The last segment of a prosthetic finger needs a gripping face. Measure from its joint axis: x to the tip, z to the back.

The segment is nylon, 49 mm long and about 11 mm wide. It offers a flat seat at z = -1.5 with a keel 5 mm wide, from x = 13 to 44, that stands 1.6 mm down from the seat. When the finger shuts, the neighbouring segment folds into a band 4.9 mm to each side of a line that leaves the joint at 63° below x; stay out of it. The finger should end at x = 50 and be no wider than 15 mm.

It presses on cups, tools and door handles with up to 20 N and must not slip or peel. Skin grease, dust. Index and middle finger carry one each, so 600 a year.

Grip asks for a soft face with high friction, and skin grease calls for NBR. It is pressed from a weighed slug in a simple mould, with the flat seat as the parting face.

A groove in the seat fits over the keel. The glue gets side walls as well as a flat, so a sideways pull is taken by shape and not only by the bond. Under the keel 2.5 to 3.3 mm of rubber remain along most of the length, enough to yield round an edge.

The pad is up to 13 mm wide, so it overlaps the nylon and meets objects first. It reaches x = 50, past the segment's own end. The rear face is cut back along the folded neighbour with 0.5 mm of air, so the shut finger does not pinch it.

The model, in build123d:

```python
"""Long finger pad."""

import math
from bisect import bisect
from itertools import accumulate
from build123d import *

END_LENGTH = {"short": 40, "long": 50}  # middle joint to fingertip
END_PAD = [
    (6, -5.6, 5.6, -5, 1, 2.6, 2.6), (9.5, -6.5, 6.5, -6.4, 1.8, 2.8, 2.6), (18, -6.2, 6.2, -6, 1.6, 2.8, 2.3), (30, -6.1, 6.1, -5.6, 1.2, 2.8, 2.2),
    (39, -6.3, 6.3, -6.4, 1.4, 2.8, 2.2), (45, -5.9, 5.9, -6.2, 1.2, 2.6, 2.2), (48.5, -4.4, 4.4, -5.2, 0.4, 2.3, 2.2), (50, -2, 2, -3.7, -1, 2, 2),
]
PAD_TOP = -1.5
KEEL_FROM, KEEL_SHORT, KEEL_W, KEEL_H = 13, 6, 5, 1.6  # carries the pad
COVER_W, COVER_EAR = 13.4, 4.9


def eased(rows, steps):
    """The rows, with further ones between them on curves that never overshoot."""
    rates = [[v - u for u, v in zip(a, b)] for a, b in zip(rows, rows[1:])]
    slopes = [rates[0], *([2 * p * q / (p + q) if p * q > 0 else 0 for p, q in zip(a, b)] for a, b in zip(rates, rates[1:])), rates[-1]]
    return [
        [(1 + 2 * t) * (1 - t) ** 2 * a + t * (1 - t) ** 2 * p + t * t * (3 - 2 * t) * b + t * t * (t - 1) * q
         for a, b, p, q in zip(rows[k], rows[k + 1], slopes[k], slopes[k + 1])]
        for k in range(len(rates)) for t in (i / steps for i in range(steps))
    ] + [list(rows[-1])]


def oval(a, b, above, below, count):
    """Evenly spaced points round an oval of half sizes a and b, starting underneath."""
    fine = []
    for k in range(721):
        c, s = polar(1, k / 2 - 90)
        n = above if s > 0 else below
        r = (abs(c) ** n + abs(s) ** n) ** (-1 / n)
        fine.append((a * r * c, b * r * s))
    run = [0, *accumulate(math.dist(p, q) for p, q in zip(fine, fine[1:]))]
    points = []
    for k in range(count):
        i = bisect(run, along := run[-1] * k / count) - 1
        share = (along - run[i]) / (run[i + 1] - run[i])
        points.append(tuple(u + (v - u) * share for u, v in zip(fine[i], fine[i + 1])))
    return points


def ring(x, y0, y1, z0, z1, above, below, count=24):
    return [Vector(x, (y0 + y1) / 2 + y, (z0 + z1) / 2 + z) for y, z in oval((y1 - y0) / 2, (z1 - z0) / 2, above, below, count)]


def inset(rings, wall):
    """Rings that lie one wall further in; the first and the last stay in their planes."""
    inner = []
    for i, points in enumerate(rings):
        n = len(points)
        if i in (0, len(rings) - 1):
            ways = [(points[n // 3] - points[0]).cross(points[2 * n // 3] - points[0])] * n
        else:
            ways = [b - a for a, b in zip(rings[i - 1], rings[i + 1])]
        inner.append([p - (points[(k + 1) % n] - points[k - 1]).cross(ways[k]).normalized() * wall for k, p in enumerate(points)])
    return inner


def outline(points):
    return Wire([Edge.make_spline(points, periodic=True, parameters=list(range(len(points) + 1)))])


def skin(rings):
    return Solid.make_loft([outline(points) for points in rings])


def end_body(rows, size, wall=0.0):
    less = END_LENGTH["long"] - END_LENGTH[size]
    return skin(inset([ring(x - less * min(max((x - 9) / 30, 0), 1), *rest, count=16) for x, *rest in eased(rows, 2)], wall))


def polar(r, angle):
    return r * math.cos(math.radians(angle)), r * math.sin(math.radians(angle))


def two_eyes(p, r, q, s):
    """The outline round a circle of radius r at p and one of radius s at q."""
    way, spread = math.degrees(math.atan2(q[1] - p[1], q[0] - p[0])), math.degrees(math.acos((r - s) / math.dist(p, q)))
    a, b, c = (Vector(p) + Vector(polar(r, way + turn)) for turn in (spread, 180, -spread))
    d, e, f = (Vector(q) + Vector(polar(s, way + turn)) for turn in (-spread, 0, spread))
    return Face(Wire([Edge.make_three_point_arc(a, b, c), Edge.make_line(c, d), Edge.make_three_point_arc(d, e, f), Edge.make_line(f, a)]))


def keel(size):
    return Solid.extrude(Pos(0, 0, PAD_TOP) * two_eyes((KEEL_FROM + KEEL_W / 2, 0), KEEL_W / 2, (END_LENGTH[size] - KEEL_SHORT - KEEL_W / 2, 0), KEEL_W / 2), (0, 0, -KEEL_H))


def folded_base():
    """Side view of the room that the base segment takes from the end segment when the finger is shut."""
    return two_eyes((0, 0), COVER_EAR + 0.5, polar(20, -63), COVER_EAR + 0.5)


size = "long"

with BuildPart() as pad:
    add(end_body(END_PAD, size))
    split(bisect_by=Plane.XY.offset(PAD_TOP), keep=Keep.BOTTOM)
    with BuildSketch(Plane.XZ):
        add(folded_base())
    extrude(amount=COVER_W, both=True, mode=Mode.SUBTRACT)
    add(keel(size), mode=Mode.SUBTRACT)

result = pad.part
```
